The moving equipment box on our robot has a curved sheet roof that is open at its sides. We need the end piece for the right-hand side, to close it and give it a finished edge.

Let x = 0 be the box's side wall, with y back from its front wall and z up from the platen. The roof's outer surface lies 1.2 mm outside this line: up the front to (y 0, z 742), sloping to (105, 786), level to (305, 786), then down the back. Its corners are rounded at 85, 250 and 78 mm. The sheet stops 10 mm inside the side wall. It ends at z = 658 in front and 695 at the back. The side wall's top edge, which the piece must lap, runs at z = 670 back to y = 47, rises to (116, 696) and (128, 746), is level to y = 242, drops to (253, 701) and is level to y = 283. Behind that it is cut down to z = 694, to clear the piece's rear corner.

A lamp of 29 mm diameter at (167, 717) and an earth screw at (211, 717) must stay accessible. The piece carries no load but shakes with the carriage, in oil mist. We build 200 robots a year.

This is a shallow, rounded shell needed in small numbers, so I vacuum-form it from ABS sheet. The forming tool costs far less than an injection tool of this size. The wall is 2.2 mm.

The shell is 26 mm deep. Its rim overlaps the roof sheet by about 10 mm, which gives a band for glue. The sides have 3° of draft to release from the tool, and the outer edge is rounded at 12 mm so the sheet is not thinned at a sharp corner.

A large flat face would drum as the carriage moves. I sink a panel 2.5 mm into it, with sloping sides. The panel's back then lies 1.2 mm from the box wall. Sunk 3.5 mm from the same outer face, it would clear the wall by only 0.2 mm. A formed panel strays by more than that, so it would touch the wall along its lower edge and rattle as the carriage shakes.

The lower edge is trimmed on a router. It rises to z = 740 between y = 134 and 236, leaving 8.5 mm above the lamp and access to the earth screw. Paint finishes it.

The part in FreeCAD (millimetres):

```python
"""Right hood cheek."""

import math
import FreeCAD as App
import Part
from FreeCAD import Vector

BOX_D = 305
BOX_FRONT_TOP = 658
BOX_REAR_TOP = 695
HOOD_TOP = 786
HOOD_EDGE = [(51, BOX_FRONT_TOP), (122, 690), (134, 740), (236, 740), (247, BOX_REAR_TOP)]
HOOD_T, HOOD_GAP, CHEEK_T, CHEEK_DEPTH, CHEEK_R, CHEEK_RECESS, CHEEK_DRAFT = 1, 0.2, 2.2, 26, 12, 2.5, 3
CHEEK_GAP = 1.2  # from the box's side to the sunk panel's back, so that a formed panel doesn't rattle on the wall


def outline(x, corners):
    """A closed wire at x through corners (y, z) or (y, z, radius)."""
    rounds = []
    for before, corner, after in zip(corners[-1:] + corners[:-1], corners, corners[1:] + corners[:1]):
        p, radius = Vector(x, *corner[:2]), corner[2] if len(corner) > 2 else 0
        if radius:
            a, b = (Vector(x, *before[:2]) - p).normalize(), (Vector(x, *after[:2]) - p).normalize()
            half = a.getAngle(b) / 2
            middle = (a + b).normalize()
            rounds.append((p + a * (radius / math.tan(half)), p + middle * (radius * (1 / math.sin(half) - 1)), p + b * (radius / math.tan(half))))
        else:
            rounds.append((p,))
    edges = []
    for a, b in zip(rounds, rounds[1:] + rounds[:1]):
        if len(a) == 3:
            edges.append(Part.Arc(*a).toShape())
        if (a[-1] - b[0]).Length > 1e-5:
            edges.append(Part.LineSegment(a[-1], b[0]).toShape())
    return Part.Wire(edges)


def grown(corners, distance):
    """Counterclockwise corners with their sides moved outward; the rounds are on convex corners and grow too."""
    moved = []
    for before, corner, after in zip(corners[-1:] + corners[:-1], corners, corners[1:] + corners[:1]):
        a = Vector(corner[1] - before[1], before[0] - corner[0], 0).normalize()
        b = Vector(after[1] - corner[1], corner[0] - after[0], 0).normalize()
        shift = (a + b) * (distance / (1 + a.dot(b)))
        moved.append((corner[0] + shift.x, corner[1] + shift.y, *[r + distance for r in corner[2:]]))
    return moved


def hood_arch(out, front_low, rear_low):
    """The hood's section, out from the box's walls: a long sweep in front, a tighter round behind."""
    rise = math.atan2(44, 105)
    return [(-out, front_low), (-out, HOOD_TOP - 44 + out * math.tan(math.pi / 4 - rise / 2), 85 + out), (105 - out * math.tan(rise / 2), HOOD_TOP + out, 250 + out),
            (BOX_D + out, HOOD_TOP + out, 78 + out), (BOX_D + out, rear_low)]


CHEEK_OUT = CHEEK_GAP + CHEEK_RECESS + CHEEK_T  # from the box's side to the cheek's face
CHEEK_EYE = [(38, 703, 4), (120, 703), (120, 640), (292, 640), (292, 768, 62), (112, 768, 110)]


def cheek_form(inset):
    """A cheek's outside, or the forming tool, before it is trimmed; x = 0 is the box's side."""
    face, rim = CHEEK_OUT - inset, CHEEK_OUT - CHEEK_DEPTH
    out = HOOD_GAP + HOOD_T + 0.6 + CHEEK_T - inset
    draft = (face - rim) * math.tan(math.radians(CHEEK_DRAFT))
    form = Part.makeLoft([outline(rim, hood_arch(out, 600, 600)), outline(face, hood_arch(out - draft, 600, 600))], True, True)
    edges = [e for e in form.Edges if e.CenterOfMass.x > face - 0.01 and e.CenterOfMass.z > 610]
    form = form.makeFillet(CHEEK_R - inset, edges)
    eye = grown(CHEEK_EYE, inset * math.tan(math.pi / 8))
    recess = Part.makeLoft([outline(face - CHEEK_RECESS, eye), outline(face + 0.5, grown(eye, CHEEK_RECESS + 0.5))], True, True)
    return form.cut(recess)


CHEEK_OFFCUT = [(-20, 590), (-20, BOX_FRONT_TOP), *[(*c, 5) for c in HOOD_EDGE], (BOX_D + 20, BOX_REAR_TOP), (BOX_D + 20, 590)]

outside, inside = cheek_form(0), cheek_form(CHEEK_T)
offcut = Part.Face(outline(-40, CHEEK_OFFCUT)).extrude(Vector(60, 0, 0))

result = outside.cut(inside).cut(offcut).removeSplitter()
Part.show(result)
```
